A mass flow controller has to stand upright in front of a vertical equipment panel, in line with rigid gas tubes on both sides.

- Controller: 0.88 kg, foot 80 along the panel by 38 deep, gas axis 12.7 above the foot.
- Gas axis 22 in front of the panel's face.
- Two M4 threads in the foot, 7 deep, on a diagonal. Measured from the controller's middle and the panel's face: 34.5 to the right at 13 out, and 34.5 to the left at 31 out, as seen from in front of the panel.
- The panel has two M4 threads, 44 apart, 20 below the foot and centred on the controller.
- The controller is screwed down from below before the pair is put on the panel. Its tubes then decide the exact place, so a few tenths of play are needed.
- Dry indoor air, no vibration to speak of.
- One per unit, 300 units a year.

The load is 8.6 N at 22 mm from the panel, about 190 N mm. At the leg's two holes, where 75 mm of width is left at 2 thick, that is 3.8 MPa, so strength decides nothing here. A simple folded angle in 2 mm 5052 aluminium will do, laser cut and left uncoated.

Thickness does matter for the screws. An 8 mm M4 screw through 2 mm of shelf enters the controller by 6, which stays inside its 7 mm thread.

The shelf is 84 long and 42 deep, so the foot, which lies 3 to 41 from the panel, stands on it, all but its rear 1 mm, which hangs over the bend's outside radius of 4. The leg turns down 30 along the panel, and its two holes lie 20 below the foot, where a driver reaches them from the front.

All four holes are 4.5 for M4. That gives 0.25 each way in the plane of each joint. The leg's holes let the controller move along the panel and up or down, but only the shelf's holes let it move toward the panel or away from it. So the two screws from below stay slightly loose when the pair goes on the panel. All four are tightened once the tube nuts are finger tight, so the controller settles on its tube connections instead of straining them.

The model, in build123d:

```python
"""Shelf. Drawn upside down: the flow controller stands against z = 0."""

from build123d import *

BRACKET_T = 2
BOX_T = 1.2
BOX_BACK = 222
WALL_X = BOX_BACK + BOX_T
PANEL_T, PANEL_POST = 2, 10
PANEL_X = WALL_X + PANEL_POST + PANEL_T  # its face
MFC_HOLES = (69, 18)
SHELF_L, SHELF_W, SHELF_LEG = 84, 42, 30
SHELF_SCREW_PITCH, SHELF_SCREW_DROP = 44, 20
MANIFOLD_XS = (-22, 11)
GAS_X = PANEL_X - MANIFOLD_XS[0]
UP = (0, 0, 1)
NEAR = (0, -1, 0)
SIDES = (-1, 1)
MFC_SCREWS = [(-s * MFC_HOLES[1] / 2, s * MFC_HOLES[0] / 2) for s in SIDES]


def along(at, way, x=None):
    """A place whose z axis points this way."""
    return Location(Plane(origin=at, x_dir=x, z_dir=way))


def beside(path, gap):
    """A path moved to its left."""
    points = [Vector(p) for p in path]
    normals = [Vector(UP).cross(b - a).normalized() for a, b in zip(points, points[1:])]
    return [p + (m + n) * (gap / (1 + m.dot(n))) for p, m, n in zip(points, normals[:1] + normals, normals + normals[-1:])]


def folded(path, t, plane, r=None):
    """Section of a sheet that lies left of the path, bent with an inside radius of one thickness, or r."""
    face, back, r = [Vector(p) for p in path], beside(path, t), r or t
    with BuildSketch(plane) as section:
        with BuildLine():
            Polyline(*face, *back[::-1], close=True)
        make_face()
        for k in range(1, len(face) - 1):
            turns_left = (face[k] - face[k - 1]).cross(face[k + 1] - face[k]).Z > 0
            for corner, outer in ((face[k], turns_left), (back[k], not turns_left)):
                fillet(section.vertices().sort_by_distance(corner)[0], r + t if outer else r)
    return section.sketch


def angle(foot, height, width, r=BRACKET_T):
    """Its heel lies on the x axis, the foot toward +y and the leg up."""
    with BuildPart() as bracket:
        extrude(folded([(0, height), (0, 0), (foot, 0)], BRACKET_T, Plane.YZ, r), width / 2, both=True)
        fillet(bracket.edges().filter_by(Axis.Y).group_by(Axis.Z)[-1] + bracket.edges().filter_by(Axis.Z).group_by(Axis.Y)[-1], 2)
    return bracket.part


with BuildPart() as shelf:
    add(angle(SHELF_W, SHELF_LEG, SHELF_L))
    with Locations(*[(y, GAS_X - PANEL_X + x) for x, y in MFC_SCREWS], *[along((s * SHELF_SCREW_PITCH / 2, 0, SHELF_SCREW_DROP), NEAR) for s in SIDES]):
        Hole(4.5 / 2)

result = shelf.part
```
